- Job: a ball screw nut's body, passing thrust from balls to housing.
- Screw: 20 across its crests, running through the bore.
- Balls: 3.5 mm, on a 20.7 circle, 5 mm right-hand lead, 45 degree contact both ways.
- Three return inserts, 120 degrees and 6.67 mm apart, the middle one at mid-length, opposite the nipple. Each is 8.74 wide, with a round back of radius 7.47 centred 8 from the axis. A 1.5 dowel from an end, 13.6 out and 2 aside, locks each.
- Housing: bore 36 H7; four M5 bolts on a 47 circle, 30 degrees off the long axis; flange 58 across, 44 over flats.
- Ends, 31 apart: each takes a wiper foot of 24.9, sunk 0.8, and a cap on four M1.6 screws, one 77 degrees off the nipple (circle 32 at the flange end, 30.5 at the other).
- Grease: M6 x 1 nipple in the rim, on the long axis.
- Thrust: 24.5 kN either way.
- 5,000 a year.

The raceway needs a hard skin, while the flange and thin walls need a tough core. That points to 16MnCr5, turned from bar, milled, case-hardened, hard-turned on the seat, ground and lapped.

- The raceway is a gothic arch of two 1.82 radii, so one groove takes thrust both ways.
- The insert pockets are 15 in diameter and 8.8 wide. A keyseat cutter of that size passes the 21 bore and leaves 2.5 mm of barrel wall behind each pocket, 2.2 at the relief.
- Ramps beside each pocket lead the balls into the load.
- The flange is 8.5 thick. Each bolt carries 6.1 kN at a lever of 5.8 mm; over 15 mm of width that bends it to 197 MPa.
- A relief 2.5 wide in the corner lets the grinding wheel finish the barrel to its end. It does not undercut the seat, which is hard-turned instead, down to the relief's 0.6 fillet.
- The grease port is drilled between two bolts, and a 2.5 duct takes the grease on to the bore.

CAD program (CadQuery, mm):

```python
"""Nut body."""

from math import cos, radians, sin, sqrt
import cadquery as cq

LEAD = 5
BALL_D = 3.5
PITCH_R, BORE_D = 10.35, 21  # the flanks reach past the contact ellipse at the static rating
ARCH_R, CONTACT, AXIAL_PLAY = 1.82, 45, 0.02  # gothic arch; contact angle under thrust, and play on a screw of like groove
ARCH_IN = (ARCH_R - BALL_D / 2) * cos(radians(CONTACT))
ARCH_SIDE = (ARCH_R - BALL_D / 2) * sin(radians(CONTACT)) - AXIAL_PLAY / 4
BODY_D, BODY_L, CHAMFER = 35.98, 31, 0.4
FLANGE_D, FLATS, FLANGE_T = 58, 44, 8.5
COLLAR_D, COLLAR_H = 37.5, 0.5
BOLT_CIRCLE, BOLT_ANGLE, BOLT_D, BOLT_SINK = 47, 30, 5.5, 6.1  # this nut takes four M5 bolts; a DIN 69051 nut of this size has six M6
RELIEF_D, RELIEF_W, RELIEF_RAMP, RELIEF_R = 35.4, 2.5, 1.1, 0.6  # DIN 509 E, for the grinding wheel
PORT_D, PORT_THREAD, PORT_CORE, PORT_DEPTH = 6, 7, 5, 9  # M6 x 1, closed by the fitter's DIN 71412 nipple
SPOT_D, SPOT_DEPTH, PORT_SINK = 12, 0.3, 6.3  # seat for the nipple
DUCT_D = 2.5  # leads grease from the port to the bore
END = BODY_L / 2
FACE = END - COLLAR_H
SEAT = FACE - FLANGE_T
PORT_Z = SEAT + FLANGE_T / 2
CIRCUIT_STEP = 480  # degrees of raceway from one insert to the next
POCKET_D, POCKET_W, POCKET_OFFSET = 15, 8.8, 8  # leaves the land behind the next circuit's flank
EASE_R, EASE_OFFSET, EASE_ANGLE, ENTRY_ANGLE = 1.6, 5.3, 25, 41  # a ramp leads the balls from each pocket into the load
PIN_X = 13.6
PIN_Y = 2
PIN_TIP = 1.5
PIN_HOLE = 1.55
FRONT_CIRCLE, FIX_ANGLE, FIX_COUNT, FIX_D = 32, 77, 4, 1.6
REAR_CIRCLE = 30.5
FIX_CORE = 1.25
FIX_THREAD = 3.2
FIX_DEPTH = 4.2
WIPER_D = 25
PILOT = 0.8  # the wiper's foot stands in a recess of the body, which centres it and its cap


def polar(r, angle, z=0):
    return (r * cos(radians(angle)), r * sin(radians(angle)), z)


BOLTS = [polar(BOLT_CIRCLE / 2, side + a) for side in (0, 180) for a in (-BOLT_ANGLE, BOLT_ANGLE)]
FRONT_FIXINGS, REAR_FIXINGS = [[polar(circle / 2, FIX_ANGLE + 360 * i / FIX_COUNT) for i in range(FIX_COUNT)]
                               for circle in (FRONT_CIRCLE, REAR_CIRCLE)]
CIRCUITS = [cq.Location((0, 0, LEAD * i * CIRCUIT_STEP / 360), (0, 0, 1), 180 + i * CIRCUIT_STEP) for i in (-1, 0, 1)]
INSERTS = [CIRCUITS[0] * cq.Location((0, 0, 0), (1, 0, 0), 180), *CIRCUITS[1:]]  # z points to the end that its pin comes from
EASES = [polar(EASE_OFFSET, side * EASE_ANGLE, side * LEAD * (ENTRY_ANGLE / 360 - 0.5)) for side in (-1, 1)]
PIN = (PIN_X, PIN_Y, PIN_TIP)


def facing_front(z):
    return cq.Workplane(cq.Plane((0, 0, z), (1, 0, 0), (0, 0, 1)))


def facing_rear(z):
    return cq.Workplane(cq.Plane((0, 0, z), (1, 0, 0), (0, 0, -1)))


def helix(arc):
    return cq.Wire.makeHelix(LEAD, LEAD * arc / 360, PITCH_R)


def raceway_turn():
    # Case-hardened, then lapped with a helical lap in place of thread grinding
    middle = PITCH_R - ARCH_IN
    half_width = sqrt(ARCH_R**2 - ARCH_SIDE**2)
    return (
        cq.Workplane("XZ")
        .moveTo(middle - half_width, 0)
        .threePointArc((middle, ARCH_SIDE - ARCH_R), (middle + half_width, 0))
        .threePointArc((middle, ARCH_R - ARCH_SIDE), (middle - half_width, 0))
        .close()
        .sweep(helix(360), isFrenet=True)
        .val()
    )


def at_inserts(*shapes):
    return cq.Workplane("XY").newObject([shape.moved(place) for place in INSERTS for shape in shapes])


flat_x = sqrt(FLANGE_D**2 - FLATS**2) / 2
flange = (
    cq.Workplane("XY", origin=(0, 0, SEAT))
    .moveTo(-flat_x, -FLATS / 2)
    .lineTo(flat_x, -FLATS / 2)
    .threePointArc((FLANGE_D / 2, 0), (flat_x, FLATS / 2))
    .lineTo(-flat_x, FLATS / 2)
    .threePointArc((-FLANGE_D / 2, 0), (-flat_x, -FLATS / 2))
    .close()
    .extrude(FLANGE_T)
    .faces("|Z")
    .edges()
    .chamfer(CHAMFER)
)

barrel = (
    cq.Workplane("XZ")
    .moveTo(0, -END)
    .lineTo(BODY_D / 2 - CHAMFER / 2, -END)
    .lineTo(BODY_D / 2, -END + CHAMFER / 2)
    .lineTo(BODY_D / 2, SEAT - RELIEF_W)
    .lineTo(RELIEF_D / 2, SEAT - RELIEF_W + RELIEF_RAMP)
    .lineTo(RELIEF_D / 2, SEAT - RELIEF_R)
    .tangentArcPoint((RELIEF_R, RELIEF_R))
    .lineTo(COLLAR_D / 2, SEAT)
    .lineTo(COLLAR_D / 2, END - CHAMFER / 2)
    .lineTo(COLLAR_D / 2 - CHAMFER / 2, END)
    .lineTo(0, END)
    .close()
    .revolve(360, (0, 0), (0, 1))
)

body = flange.union(barrel)

for end, fixings in ((facing_front(END), FRONT_FIXINGS), (facing_rear(-END), REAR_FIXINGS)):
    body = (
        body.copyWorkplane(end)
        .moveTo(0, 0)
        .hole(WIPER_D, PILOT)
        .moveTo(0, 0)
        .cskHole(BORE_D, BORE_D + 2 * (CHAMFER + PILOT), 90, BODY_L)
        .pushPoints(fixings)
        .hole(FIX_D, FIX_THREAD)
        .pushPoints(fixings)
        .hole(FIX_CORE, FIX_DEPTH)
    )

for side in (facing_front(FACE), facing_rear(SEAT)):
    body = body.copyWorkplane(side).pushPoints(BOLTS).cskHole(BOLT_D, BOLT_SINK, 90, FLANGE_T)

body = (
    body.copyWorkplane(cq.Workplane("YZ", origin=(FLANGE_D / 2 - SPOT_DEPTH, 0, PORT_Z)))
    .moveTo(0, 0)
    .circle(SPOT_D / 2)
    .cutBlind(2 * SPOT_DEPTH)
    .moveTo(0, 0)
    .cskHole(PORT_D, PORT_SINK, 90, PORT_THREAD)
    .moveTo(0, 0)
    .hole(PORT_CORE, PORT_DEPTH)
    .moveTo(0, 0)
    .hole(DUCT_D, FLANGE_D / 2)
)

turn = raceway_turn()
raceway = cq.Workplane("XY").newObject([turn.moved(cq.Location((0, 0, LEAD * i))) for i in range(-4, 4)])
body = body.cut(raceway)

pocket = cq.Solid.makeCylinder(POCKET_D / 2, POCKET_W, cq.Vector(POCKET_OFFSET, 0, -POCKET_W / 2))
eases = [cq.Solid.makeTorus(POCKET_D / 2 - EASE_R, EASE_R, cq.Vector(*p), cq.Vector(0, 0, 1)) for p in EASES]
pin_hole = cq.Solid.makeCylinder(PIN_HOLE / 2, END, cq.Vector(*PIN))
body = body.cut(at_inserts(pocket)).cut(at_inserts(*eases)).cut(at_inserts(pin_hole))

result = body
```
